This plate lies between a vane pump's cam ring and its seat in the housing. Depths run from the running face, angles from the middle of an inlet zone.

- Ring 114.25 mm across. Oil enters over 54° at 0° and 180°, from behind the plate and from its rim. The opposite plate has outlet ports over 54° at 90° and 270°, radius 37.5 to 45.
- Rotor passages at radius 33.5 need outlet pressure, 172 bar, on this face too.
- Seat at depth 25, with a 2 mm corner radius, in a 114.35 bore; thrust 106 kN.
- Bronze bush, 28 outside and 20 long, flush with the seat side. The shaft's 30 mm spline reaches 1 mm into the plate; behind it the shaft is 24.94.
- Leakage at the centre must reach the seat side.
- Radius 51: 6 mm pins at 90° and 270°, which pass through; M5 socket screws, heads sunk, at 45° to them for either hand of rotation.

Ring and seat face each other near the rim, so most of the 106 kN passes nearly straight through 25 mm of metal. Ductile iron GJS-600 is sand cast with its suction cut-outs, machined, and lapped on the running face.

The cut-outs go right through, from radius 37.5 outward. At 90° and 270° blind kidneys, 3 mm deep, repeat the opposite plate's ports, so rotor and vanes meet the same pressure on both sides. A 1.5 mm deep groove leads it to the rotor's passages.

The bush is pressed against a shoulder at depth 5. On the running face a recess, 37 mm across and 2 deep, clears the end of the spline. It also gathers leakage, which two 3 mm holes carry past the bush.

A 2.2 mm chamfer clears the seat's corner radius. Pin holes have 0.04 mm of play. Four screw holes, counterbored 8 mm deep, serve both hands of rotation.

CAD program (build123d, mm):

```python
"""Front inlet plate."""

from math import acos, asin, cos, degrees, radians, sin, tan
from types import SimpleNamespace
from build123d import *

SEAT_CORNER = 2
FRONT = SimpleNamespace(
    face=93, hand=1, d=114.25, width=45, minor=40.5, major=45, window=[(12, 0, 2.2), (0, 5.5, 17)],  # cam ring
    inlet_t=25, outlet_l=48.4, rim=20, gallery_r=52, hub_d=72.15, gallery=13, bore=32, port_r=37.5, feed_w=3,  # plates
    teeth=28, slot=2.5, root_r=25.5, feed_r=33.5, hole=4, balance=3, side_play=0.05,  # rotor
    vane_h=14.5, notch_w=10, notch_h=7, insert_h=8.6, slot_play=0.03,  # vanes
    bolt_r=51, screw=5, screw_l=70, tap_drill=4.2, sink_d=9.5, sink=8, pin=6, pin_l=85, hub_ring=67, joint_ring=120)
RAMP = 54
DRAIN_D = 3
SUCTION_CORNER = 4.5
SHADOW_DEPTH = 3
FEED_DEPTH = 1.5
SCREW_PLAY = 0.5
PIN_PLAY = 0.04
BUSH = SimpleNamespace(d=25, outside=28, length=20, grip=0.07, drain_r=18.5, recess=2)  # d and outside once pressed in
SEAT_CHAMFER = SEAT_CORNER + 0.2
LOW = (Align.CENTER, Align.CENTER, Align.MIN)
HIGH = (Align.CENTER, Align.CENTER, Align.MAX)


def polar(r, angle):
    return r * cos(radians(angle)), r * sin(radians(angle))


def outline(corners, plane=Plane.XY):
    """A sketch through corners (u, v), each rounded if it has a radius as well."""
    points, ends = [Vector(c[:2]) for c in corners], []
    with BuildSketch(plane) as sketch:
        with BuildLine():
            for i, (corner, at) in enumerate(zip(corners, points)):
                back, on = (points[i - 1] - at).normalized(), (points[(i + 1) % len(points)] - at).normalized()
                cut = corner[2] / tan(acos(back.dot(on)) / 2) if len(corner) > 2 else 0
                ends.append((at + back * cut, at + on * cut))
                if cut:
                    TangentArc(*ends[-1], tangent=-back)
            for a, b in zip(ends, ends[1:] + ends[:1]):
                Line(a[1], b[0])
        make_face()
    return sketch.sketch


def sink(d, depth):
    Cylinder(d / 2, depth, align=HIGH, mode=Mode.SUBTRACT)


def pin_places(c, inset=0.0):
    return PolarLocations(c.bolt_r - inset, 2, 90)


def screw_places(c, count=2):
    """The plates have four holes, so that ring, rotor and vanes can be turned over for the other hand of rotation."""
    return PolarLocations(c.bolt_r, count, -45 * c.hand)


def suction_port(c):
    with BuildSketch() as port:
        Polygon((0, 0), polar(c.d * 0.6, -RAMP / 2), polar(c.d * 0.6, RAMP / 2), align=None)
        Circle(c.port_r, mode=Mode.SUBTRACT)
        fillet(port.vertices().group_by(Axis.X)[0], SUCTION_CORNER)
    return port.sketch


def delivery_arc(c):
    """Radius, half angle and width of a delivery kidney."""
    r, width = (c.port_r + c.major) / 2, c.major - c.port_r
    return r, RAMP / 2 - degrees(asin(width / 2 / r)), width


def cut_porting(c, way, suction_depth, delivery_depth):
    """In a running face: suction cut-outs, delivery kidneys, and the groove that leads their pressure to the vane inserts."""
    r, half, width = delivery_arc(c)
    with BuildSketch() as suction:
        with PolarLocations(0, 2):
            add(suction_port(c))
    with BuildSketch() as delivery:
        with BuildLine(mode=Mode.PRIVATE) as middle:
            CenterArc((0, 0), r, 90 - half, 2 * half)
        with PolarLocations(0, 2):
            SlotArc(middle.wire(), width)
    with BuildSketch() as feed:
        SlotCenterToCenter(2 * r, c.feed_w, rotation=90)
        Circle(c.feed_r + c.feed_w / 2)
        Circle(c.feed_r - c.feed_w / 2, mode=Mode.SUBTRACT)
    for ports, depth in ((suction, suction_depth), (delivery, delivery_depth), (feed, FEED_DEPTH)):
        extrude(ports.sketch, depth, dir=(0, 0, way), mode=Mode.SUBTRACT)


def inlet_plate(c):
    with BuildPart() as plate:
        Cylinder(c.d / 2, c.inlet_t, align=LOW)
        chamfer(plate.edges().sort_by(Axis.Z)[-1], SEAT_CHAMFER)
        cut_porting(c, 1, c.inlet_t, SHADOW_DEPTH)
        with Locations((0, 0, c.inlet_t)):
            sink(BUSH.d + 1 if c is FRONT else c.bore, c.inlet_t)
            with pin_places(c):
                sink(c.pin + PIN_PLAY, c.inlet_t)
            with screw_places(c, 4):
                CounterBoreHole((c.screw + SCREW_PLAY) / 2, c.sink_d / 2, c.sink)
    return plate.part


BUSH_SEAT = [(BUSH.outside / 2 + 0.4, FRONT.inlet_t), (BUSH.outside / 2, FRONT.inlet_t - 1), (BUSH.outside / 2, FRONT.inlet_t - BUSH.length)]

with BuildPart() as plate:
    add(inlet_plate(FRONT))
    revolve(outline([(0, FRONT.inlet_t), *BUSH_SEAT, (0, FRONT.inlet_t - BUSH.length)], Plane.XZ), mode=Mode.SUBTRACT)
    Cylinder(BUSH.drain_r, BUSH.recess, align=LOW, mode=Mode.SUBTRACT)
    with PolarLocations(BUSH.drain_r, 2):  # leakage passes the bush to the inlet
        Hole(DRAIN_D / 2)

result = plate.part
```
